This cover closes the exhaust end of a vacuum pump and leads cooling air over its finned head. Origin on the shaft axis at the head's rear face, z forward, y up, mm.
- Fixing: four posts ending at z = 51, M4 at (±54, ±48).
- Fan: 80 square, centred at (0, 20), front at z = 76. A foam ring on it, 88 outside, 76 inside and 14 thick, must be squeezed to 12, so that the fan draws room air only.
- Warm air leaves rearward round a body of 125 x 146, with local pads out to y = ±76.
- Exhaust fitting: 17 hexagon at (0, -52), ending at z = 78; a spanner and a 10 mm hose must reach it.
- Ballast plug: 12 hexagon at x = 0, z = 35.5, top at y = 76, reached from above.
- Room: 155 wide; the bench is at y = -94.
- No 12 mm finger may reach the fan; mains wiring inside.
- 5,000 a year.

A deep shell with a grille, made by the thousand and close to mains wiring, suits injection moulding in flame-retardant PC-ABS. The wall is 3 mm, or 2.1 mm round the screw wells, and the mould opens along the shaft, with 1 to 2 degrees of draft.

The front lies at z = 91, so its inner face at 88 squeezes the foam to 12 mm. Its slots are 6.3 mm wide and stop a finger. They all end within 37 mm of (0, 20), 1 mm inside the foam ring's bore. A grille over the whole front would run under the ring and up to 12 mm past its outside, so warm air would leak out at the front and the fan would draw it in again. That leaves eight rows, of which the top and bottom ones have only their middle slot.

The rim ends at z = -2.5 and is 140 mm wide. It leaves 4.5 mm beside the body and 5 mm above and below it for the warm air, or 2 mm at the lower pad.

Below the fan the front steps back to z = 61.5. The exhaust fitting comes through a 21 mm hole there and stands 16.5 mm free for spanner and hose. Wells run down to the four posts, so short M4 screws do. A 19 mm opening at the front end of a low hood gives access to the ballast plug; it needs a slide in the mould.

The part in build123d (millimetres):

```python
"""Front cowl."""

import math
from functools import cache
from build123d import *

SHAFT_H = 94
ABOVE = Plane.ZX  # places on it are (Z, X), levels are Y
CLEARANCE = {3: 3.4, 4: 4.5, 5: 5.5}


def corners(x, y):
    return [(x, y), (-x, y), (-x, -y), (x, -y)]


def slope(angle):
    return math.tan(math.radians(angle))


DRAFT = 1
POST_Z = 51
BALLAST_Z = 35.5
EXHAUST_AT = (0, 42 - SHAFT_H)
WALL, SLOT_W, SLOT_PITCH, SLOT_MIDDLE, SLOT_INNER = 3, 6.3, 9.15, 26, 18.7
RIM_Z, STEP_Z, STEP_Y, FRONT_Z, RIM_X, RIM_Y, FRONT_X, FRONT_DRAFT = -2.5, 61.5, -37, 91, 70, 81, 51, 2
FRONT_SCREWS = corners(54, 48)


def rounds(places, d, start, end, on=Plane.XY, mode=Mode.SUBTRACT):
    """Cuts (or adds) cylinders between two levels of a plane."""
    with Locations(on.offset((start + end) / 2)), Locations(*places):
        Cylinder(d / 2, abs(end - start), mode=mode)


def grille(first, reaches):
    """Rows of three slots, downward from first; reaches are the outer ends of each row, or 0 for a middle slot alone."""
    with BuildSketch() as slots:
        for row, reach in enumerate(reaches):
            y, x = first - row * SLOT_PITCH, (reach + SLOT_INNER) / 2
            with Locations((0, y)):
                SlotOverall(SLOT_MIDDLE, SLOT_W)
            if reach:
                with Locations((-x, y), (x, y)):
                    SlotOverall(reach - SLOT_INNER, SLOT_W)
    return slots.sketch


def wells(places, d, floor, way, length, mode):
    """Drafted screw wells, widening away from their floor."""
    for x, y in places:
        with Locations(Plane((x, y, floor), z_dir=(0, 0, way))):
            Cone(d / 2, d / 2 + length * slope(DRAFT), length, align=(Align.CENTER, Align.CENTER, Align.MIN), mode=mode)


@cache
def front_body(inset):
    """The front cowl as a solid; inset by the wall, the room inside it."""
    front, step_z, step_y, knee = FRONT_Z - inset, STEP_Z - inset, STEP_Y + inset, 18
    with BuildPart() as body:
        with BuildSketch(ABOVE):
            with BuildLine():
                flank = Line((RIM_Z, RIM_X - inset), (knee, RIM_X - inset - (knee - RIM_Z) * slope(DRAFT)))
                bow = TangentArc(flank @ 1, (FRONT_Z, FRONT_X - 1.1 * inset), tangent=flank % 1)
                Polyline(bow @ 1, (FRONT_Z, 0), (RIM_Z, 0), flank @ 0)
            make_face()
            mirror(about=Plane.XZ)
        extrude(amount=RIM_Y + 1, both=True)
        with BuildSketch(Plane.ZY):
            high, fall = RIM_Y - inset, slope(FRONT_DRAFT)
            Polygon((RIM_Z, -high), (step_z, (step_z - RIM_Z) * fall - high), (step_z, step_y - (front - step_z) * fall),
                    (front, step_y), (front, high - (front - RIM_Z) * fall), (RIM_Z, high), align=None)
        extrude(amount=RIM_X + 1, both=True, mode=Mode.INTERSECT)
        for way, radius in ((1, 8), (-1, 20)):
            fillet([e for e in body.edges() if way * e.center().Y > 70 and abs(e.center().X) > 40], radius - inset)
        fillet(body.edges().filter_by(Axis.X).sort_by_distance((0, step_y, step_z))[0], 1.5 + inset)
        ends = body.faces().filter_by(Plane.XY).sort_by(Axis.Z)[1:]
        fillet([e for f in ends for e in f.edges() if e.center().Z > STEP_Z or e.center().Y < STEP_Y - 10], 5 - inset)
        for z, half in ((RIM_Z, 15.5), (BALLAST_Z - inset, 13)):  # hood over the ballast plug's way in
            with BuildSketch(Plane.XY.offset(z)), Locations((0, RIM_Y + 3 - inset - (z - RIM_Z) * fall)):
                RectangleRounded(2 * (half - inset), 10, 1.5, align=(Align.CENTER, Align.MAX))
        loft(ruled=True)
        wells(FRONT_SCREWS, 10.5 + 1.4 * inset, POST_Z + WALL - inset, 1, 42, Mode.SUBTRACT)
    return body.part


@cache
def front_skin():
    """The front cowl's outside, with its openings sunk past the wall."""
    with BuildPart() as skin:
        add(front_body(0))
        # Every slot ends inside the foam ring's bore, 76 about (0, 20), so that the fan draws room air only
        extrude(Plane.XY.offset(FRONT_Z) * grille(52, [0, 28, 34, 36.5, 36.5, 34, 28, 0]), -WALL - 0.5, taper=3, mode=Mode.SUBTRACT)
        rounds([EXHAUST_AT], 21, STEP_Z, STEP_Z - WALL - 1)
        rounds(FRONT_SCREWS, CLEARANCE[4], POST_Z - 1, POST_Z + WALL)
        rounds([(BALLAST_Z, 0)], 19, RIM_Y - 6, RIM_Y + 4, ABOVE)
    return skin.part


with BuildPart() as cowl:
    add(front_skin())
    add(front_body(WALL), mode=Mode.SUBTRACT)

result = cowl.part
```
